Design the rotating housing of a small outrunner motor that drives a drone's propeller. Heights are from the motor's mounting face, on the shaft's axis.

- Steel flux ring: 26.7 mm outside, 24.2 mm bore, from 5.3 to 11.0 mm; glued in.
- Fourteen arc magnets inside the ring, 18° each, from 5.4 to 11.6 mm, inner radius 11.2 mm; evenly spaced.
- Fixed windings reach 12.1 mm high, within 11 mm radius, and need air.
- Shaft: 5.63 mm seat above a 7.5 mm collar whose top is at 12.4 mm.
- The propeller's hub rests at 15 mm; its blades dip to about 14.4 mm at 14.7 mm radius.

Peak torque is 0.089 N m, and speed without load is 51,000 rpm. The rotor must run true and stay light at the rim. Quantity: 20,000 a year.

At 51,000 rpm, true running comes first. Skirt, ring seat and shaft bore are turned in one chucking, so they share an axis. I use 7075 aluminium, as the separate ring already carries the flux and steel would only add mass. At the skirt's 74 m/s its own hoop stress is 2,810 × 74² = 15 MPa.

The skirt is 28.4 mm across and about 0.8 mm thick, less at its mouth. The crown slopes down from a 10 mm flat under the propeller, which keeps it below the blades. Its underside at 12.4 mm clears the windings by 0.3 mm.

Eighteen milled windows leave spokes 0.8 mm wide and let air reach the windings. Peak torque puts 89 / 12.2 / 18 = 0.4 N on each spoke.

Inside, fourteen milled pockets, 0.6 mm deep, leave a comb that spaces the magnets, and their floor stops them at 11.6 mm. The 5.6 mm bore is a press fit on the shaft.

The part in CadQuery (millimetres):

```python
"""Motor bell."""

import math
import cadquery as cq

MAGNETS = 14
MAGNET_ARC = 18
MAGNET_Z = 5.4
MAGNET_H = 6.2
GLUE_GAP = 0.02
COMB_BORE, COMB_H, COMB_PLAY, COMB_R = 22.8, 0.6, 0.05, 0.8  # teeth in the bell space the magnets, and a shoulder stops them
RING_D = 26.7
BELL_D, BELL_Z0, BELL_ROOF_Z, BELL_RIM_Z, BELL_Z1, BELL_SEAT_D, BELL_TUCK, BELL_SHOULDER_R = 28.4, 5.3, 12.4, 13.3, 15, 10, 0.35, 2
BELL_WINDOWS, SPOKE_W, WINDOW_R1, WINDOW_CORNER_R, WINDOW_Z = 18, 0.8, 12.2, 0.8, 12.2
SHAFT_SEAT_D = 5.6
LEAD_IN = 0.3


def polar(radius, angle):
    return (radius * math.cos(math.radians(angle)), radius * math.sin(math.radians(angle)))


def wedge(apex, radius, half, z, height):
    """A sector along +x, from its apex to an arc about the bell's axis."""
    return (
        cq.Workplane("XY", origin=(0, 0, z))
        .moveTo(*apex)
        .lineTo(*polar(radius, -half))
        .threePointArc((radius, 0), polar(radius, half))
        .close()
        .extrude(height)
    )


def bell_window():
    """A wedge between two spokes, with a round nose toward the hub."""
    half = 180 / BELL_WINDOWS
    apex = (SPOKE_W / 2 / math.sin(math.radians(half)), 0)
    corner = half - math.degrees(math.asin(SPOKE_W / 2 / WINDOW_R1))
    return wedge(apex, WINDOW_R1, corner, WINDOW_Z, BELL_Z1).edges("|Z").fillet(WINDOW_CORNER_R)


BELL_BORE = RING_D + 2 * GLUE_GAP
MAGNET_SEAT_Z = MAGNET_Z + MAGNET_H
RING_SEAT_Z = MAGNET_SEAT_Z - COMB_H
POCKET_ARC = MAGNET_ARC + 2 * math.degrees(COMB_PLAY / (COMB_BORE / 2))


def magnet_pocket():
    """The gap between two teeth of the comb, open toward the axis."""
    pocket = wedge((0, 0), BELL_BORE / 2 - GLUE_GAP, POCKET_ARC / 2, RING_SEAT_Z, COMB_H)
    return pocket.edges("|Z and (not <X)").fillet(COMB_R)


def bell_section():
    """Half of the bell through its axis: a barrel-shaped skirt under a shallow cone."""
    r = BELL_D / 2
    points = [
        (BELL_BORE / 2, BELL_Z0),
        (r - BELL_TUCK, BELL_Z0),
        (r, BELL_Z0 + 2),
        (r, BELL_RIM_Z),
        (BELL_SEAT_D / 2, BELL_Z1),
        (SHAFT_SEAT_D / 2, BELL_Z1),
        (SHAFT_SEAT_D / 2, BELL_ROOF_Z + LEAD_IN),
        (SHAFT_SEAT_D / 2 + LEAD_IN, BELL_ROOF_Z),
        (COMB_BORE / 2, BELL_ROOF_Z),
        (COMB_BORE / 2, RING_SEAT_Z),
        (BELL_BORE / 2, RING_SEAT_Z),
    ]
    return (
        cq.Sketch()
        .polygon(points + points[:1])
        .vertices(cq.selectors.NearestToPointSelector((r, BELL_Z0 + 2, 0)))
        .fillet(8)
        .reset()
        .vertices(cq.selectors.NearestToPointSelector((r, BELL_RIM_Z, 0)))
        .fillet(BELL_SHOULDER_R)
        .reset()
    )


bell = cq.Workplane("XZ").placeSketch(bell_section()).revolve(360, (0, 0, 0), (0, 1, 0))

for tool, count in ((bell_window(), BELL_WINDOWS), (magnet_pocket(), MAGNETS)):
    for i in range(count):
        bell = bell.cut(tool.rotate((0, 0, 0), (0, 0, 1), i * 360 / count))

result = bell
```
